- Mounts the small gearmotor of a swinging pallet stop, and backs up the stop's finger when a pallet pushes on it.
- Datum: motor shaft, at the motor's mounting face; z up.
- Motor: 60 mm square, on the outer side; 16 mm shaft; four M5 clearance holes on a 46 mm square.
- A steel tube, 80 mm high, lies in the same plane as the motor's face, from z 38 to 118, with 8 mm corner radii.
- The finger, 50 mm wide, turns on the inner side, 7 mm from the motor's face. Standing up, it reaches z 185.
- A pallet pushes its tip outward with 1.4 kN.
- 120 a year.

The finger must lean on steel before it bends the motor's shaft, so the plate runs from below the motor up behind the finger, to z 128. It is 90 × 163 mm, laser-cut from S235, tapped in a jig and welded to the tube.

Between motor face and finger there are 7 mm. A 6 mm plate leaves the finger 1 mm of free play and gives the M5 motor screws a full thread.

When the pallet pushes, the finger levers on the plate's top edge with 1.4 × 185/128 = 2.0 kN. That edge stands 18 mm above the flat part of the tube. Over the finger's 50 mm width this is 36 N m on 300 mm³, or 120 MPa. An 18 mm hole clears the shaft by 1 mm all round.

CAD program (FreeCAD, mm):

```python
"""Stop plate, drawn flat: y here is the brief's z, and the motor's face lies on z = 6."""

import FreeCAD as App
import Part
from FreeCAD import Vector

STOP_PLATE_W, STOP_PLATE_T, STOP_PLATE_Z = 90, 6, (-35, 128)
STOP_MOTOR_SCREWS = [(sy * 23, sz * 23) for sy in (-1, 1) for sz in (-1, 1)]


def across(size):
    return -size / 2, size / 2


def holes(shape, d, span, at=((0, 0),)):
    """Cut cylinders along z over a span; at holds their x and y."""
    tools = [Part.makeCylinder(d / 2, span[1] - span[0], Vector(x, y, span[0])) for x, y in at]
    return shape.cut(tools)


def slab(xs, ys, zs, radius):
    """A box whose edges along z are rounded."""
    box = Part.makeBox(xs[1] - xs[0], ys[1] - ys[0], zs[1] - zs[0], Vector(xs[0], ys[0], zs[0]))
    upright = [e for e in box.Edges if e.BoundBox.ZLength > (zs[1] - zs[0]) / 2]
    return box.makeFillet(radius, upright)


def make_stop_plate():
    plate = slab(across(STOP_PLATE_W), STOP_PLATE_Z, (0, STOP_PLATE_T), 8)
    plate = holes(plate, 18, (0, STOP_PLATE_T))
    plate = holes(plate, 5, (0, STOP_PLATE_T), STOP_MOTOR_SCREWS)
    return plate


result = make_stop_plate()
Part.show(result)
```
